This part joins a robot's rotating forearm to its reducer. Datum is the reducer's output face: Ø76, 3 mm proud of the housing, with twelve M4 threads on Ø57, 6 mm deep, the first at 0°. Inside it spins the reducer's hollow shaft, Ø35, which ends 1 mm behind that face. The forearm's root face lies 13 mm ahead; it has a Ø72 recess 3.1 mm deep round its Ø66 hollow, four holes for M8 on Ø100 at 0°, 90°, 180° and 270°, and a 6 mm dowel hole on that circle at 45°. A cable tube of Ø26.8 passes back through the centre; its Ø44 collar, 3 mm thick, ends just short of the recess's floor and has three M3 holes on Ø36 from 0°. A fixed sleeve, Ø116 inside, surrounds the joint and ends 1 mm short of the forearm's root face. The joint carries 98 N m of torque and about 300 N m of bending. Spatter flies about; 1,000 a year.

Everything here is round and concentric, so it is turned from C45 bar, then drilled and tapped. Steel gives the M8 threads full strength in only 13 mm.

A lip, Ø76 inside and 2.5 mm deep, centres the part on the reducer and stays 0.5 mm off its housing. On the other side a Ø71.96 spigot, 3 mm high, centres the forearm. The dowel only sets the angle.

Bending pulls hardest on the small screws: 2 × 300 / (12 × 0.0285) = 1.75 kN each, well within an M4 of class 12.9. Their heads sink into Ø8 pockets that leave 11 mm of grip and keep them below the spigot's face. The forearm's M8 screws see about 3 kN.

The Ø27 bore passes the cable tube, whose collar sits in a Ø44.5 recess inside the spigot. At the back it widens to Ø38 for 2 mm, clear of the spinning shaft. At Ø114 the rim turns 1 mm inside the sleeve, a narrow gap for spatter.

CAD program (OpenSCAD, mm):

```openscad
// J4 flange.

$fn = 96;
eps = 0.01;

LEAD = 0.5;  // lead-in chamfer of bores and spigots
SLIP = 0.04;

// Hollow strain wave unit
WAVE_OUTPUT = 76;
WAVE_SHAFT = 35;
WAVE_TAPS = [57, 12];  // circle diameter, count

PILOT = 3;  // height of the spigot that centres the forearm
J4_FLANGE = 114;
J4_FLANGE_THICK = 13;
J4_SPIGOT = 72;
ROOT_BOLTS = [100, 4];
LINK_DOWEL = [6, 12];
J4_TUBE = 27;
J4_TUBE_FLANGE = 44;
J4_TUBE_TAPS = [36, 3];

CLEARANCE_M4 = 4.5;  // ISO 273 medium
PITCH_M3 = 0.5;      // ISO 261 coarse
TOP = J4_FLANGE_THICK + PILOT;
RIM_BOTTOM = -2.5;


module polar(d, count, start = 0)
    for (k = [0 : count - 1])
        rotate(start + 360 * k / count) translate([d / 2, 0, 0]) children();


// A hole that goes down from z = 0
module drill(d, depth, pitch = 0) {
    translate([0, 0, -depth]) cylinder(d = d, h = depth + eps);
    if (pitch > 0)  // the tap drill goes three pitches further
        translate([0, 0, -depth - 3 * pitch])
            cylinder(d = d - pitch, h = 3 * pitch + eps);
}


module turned() {
    rim = WAVE_OUTPUT / 2 + 4;
    flange = J4_FLANGE / 2;
    spigot = (J4_SPIGOT - SLIP) / 2;
    recess = WAVE_OUTPUT / 2;
    shaft = (WAVE_SHAFT + 3) / 2;
    tube = J4_TUBE / 2;
    seat = (J4_TUBE_FLANGE + 0.5) / 2;

    outside = [
        [rim - LEAD, RIM_BOTTOM], [rim, RIM_BOTTOM + LEAD], [rim, 0],
        [flange - LEAD, 0], [flange, LEAD],
        [flange, J4_FLANGE_THICK - LEAD], [flange - LEAD, J4_FLANGE_THICK],
        [spigot, J4_FLANGE_THICK], [spigot, TOP - LEAD], [spigot - LEAD, TOP]
    ];
    inside = [
        [seat + LEAD, TOP], [seat, TOP - LEAD], [seat, J4_FLANGE_THICK],
        [tube + LEAD, J4_FLANGE_THICK], [tube, J4_FLANGE_THICK - LEAD],
        [tube, 2 + LEAD], [tube + LEAD, 2],
        [shaft, 2], [shaft, LEAD], [shaft + LEAD, 0],
        [recess, 0], [recess, RIM_BOTTOM + LEAD], [recess + LEAD, RIM_BOTTOM]
    ];
    rotate_extrude($fn = 288) polygon(concat(outside, inside));
}


difference() {
    turned();

    // Sinks and clearance holes for the screws into the reducer's output
    polar(WAVE_TAPS[0], WAVE_TAPS[1]) {
        translate([0, 0, TOP]) drill(8, 5);
        translate([0, 0, TOP - 5]) drill(CLEARANCE_M4, 11 + eps);
    }

    // Tapped through for the root bolts
    translate([0, 0, J4_FLANGE_THICK])
        polar(ROOT_BOLTS[0], ROOT_BOLTS[1]) drill(8, J4_FLANGE_THICK + eps);

    // Taps for the tube's flange
    translate([0, 0, J4_FLANGE_THICK])
        polar(J4_TUBE_TAPS[0], J4_TUBE_TAPS[1]) drill(3, 6, PITCH_M3);

    // Reamed dowel hole
    translate([0, 0, J4_FLANGE_THICK])
        polar(ROOT_BOLTS[0], 1, 45) drill(LINK_DOWEL[0], LINK_DOWEL[1] / 2);
}
```
